Inside a robot's base, a cast wall separates a dry connector room from a drum that is only drained. The harness passes through that wall, and this part closes the hole round it.

- Hole: Ø56, left as cast, in a wall 12 thick. Toward the side of the base the drum's round wall runs into it, and the hole is up to 26 deep there. The face in the connector room is flat.
- Harness: two sleeves of Ø16 and two of Ø10. In the clamp further on they lie in one bundle, the large pair 8 either side of its centre and the small pair 10.7 either side, at right angles.
- The harness arrives finished, with plugs that won't go through a close hole.
- The leads stand still here, but must not chafe on the casting.
- Splashes, some grease, 0 to 45 °C.

One per robot, 300 a year.

A cast hole is neither round nor smooth, so the seal has to be soft and oversize. I use a disc of NBR, which stands grease, Ø59.2 for the Ø56 hole. Pressing it in squeezes the rubber, and that also closes the four bores on their leads. At 16 thick it stands 2 mm proud on each side where the wall is 12 mm. Where the drum's round wall thickens it, the disc ends up to 12 mm inside the hole, but the nearest sleeve leaves it 8 mm clear of the casting.

The bores match the sleeves, Ø16 and Ø10. I spread them to 1.4 times their spacing in the bundle, at 11.2 and 15 from the centre. At the bundle's own spacing the two Ø16 bores would touch; spread, they have 6.4 mm of rubber between them, and at least 5.7 remains between a large bore and a small one.

At 300 a year a mould isn't worth having. The disc is cut from slab by water jet, because a laser chars NBR this thick and drives poisonous fumes out of it. The bores are drilled with the rubber clamped between plates. The fitter slits it to each bore to lay the finished harness in.

The part in OpenSCAD (millimetres):

```openscad
// Trunk grommet.

$fn = 180;

TRUNK_HOLE = 56;
GROMMET_T = 16;
GROMMET_BITE = 1.6;

// diameter, [x, y]
TRUNKS = [
    [16, [0, 8]],     // power
    [10, [10.7, 0]]   // signal
];
GROMMET_SPREAD = 1.4;

eps = 1;

module leads() {
    for (trunk = TRUNKS, side = [1, -1])
        translate(side * GROMMET_SPREAD * trunk[1])
            translate([0, 0, -eps])
                cylinder(d = trunk[0], h = GROMMET_T + 2 * eps);
}

difference() {
    cylinder(r = TRUNK_HOLE / 2 + GROMMET_BITE, h = GROMMET_T);
    leads();
}
```
